Each drawer of a parts trolley must stay shut on the move, yet lock by itself when pushed home. A sliding comb has one tooth per drawer; this piece, on the drawer's steel side wall, meets it.

With the drawer shut, measure from the tooth's rear face (y to the rear) and its locked underside (z up).
- The tooth is 5 mm thick and 6 mm high. It starts 1 mm off the drawer's wall.
- The comb rests by its weight. A finger lifts it 7 mm, and the drawer must then pass.
- A rail on the same wall lies above: its underside falls at 30° from z 14 at y 8 to z 7 at y 20, then runs level. The tooth has to pass between.
- 19 mm is free between the drawer and the trolley's wall.
- A hard stop throws 72 kg forward at 5 m/s²: 360 N.
- 1,000 a year.

One side must block and the other must give way, so the catch is a small wedge: an upright face toward the tooth, a ramp behind it.

The face stands 1 mm behind the tooth, so a shut drawer has little play. It reaches 5 mm above the tooth's locked underside. Lifted by 7 mm, the tooth passes with 2 mm to spare.

As the drawer shuts, the ramp comes first and lifts the comb. It has the rail's 30°, so the channel between them keeps its height of about 11 mm. The tooth needs 6 + 5 x tan 30° = 8.9 mm of it.

I cut the catch from 5 mm S235 and weld it flat to the drawer. The tooth then overlaps it by 4 mm sideways and 5 mm in height: 360 / 20 = 18 MPa. It is 13.4 mm long at the bottom and 3 mm at the top. At 1,000 a year, laser cutting from one sheet needs no tool.

The model, in CadQuery:

```python
"""Drawer catch."""

import math
import cadquery as cq


def tan(angle):
    return math.tan(math.radians(angle))


SLIDE_FRONT = -476
TRAY_SHUT = -479
WALL_POST_HIGH = 20
LOCK_T = 5
COMB_Y = SLIDE_FRONT + WALL_POST_HIGH + 0.5
TOOTH_H = 6
CATCH_AT, LOCK_RAMP = COMB_Y + LOCK_T + 1 - TRAY_SHUT, 30


def make_catch():
    """From the tray's front and the locked tooth's underside. Its ramp lifts the comb as the drawer shuts."""
    high = TOOTH_H - 1
    return (
        cq.Workplane("XY")
        .polyline([
            (CATCH_AT, -1),
            (CATCH_AT + 3 + (high + 1) / tan(LOCK_RAMP), -1),
            (CATCH_AT + 3, high),
            (CATCH_AT, high),
        ])
        .close()
        .extrude(LOCK_T)
    )


result = make_catch()
```
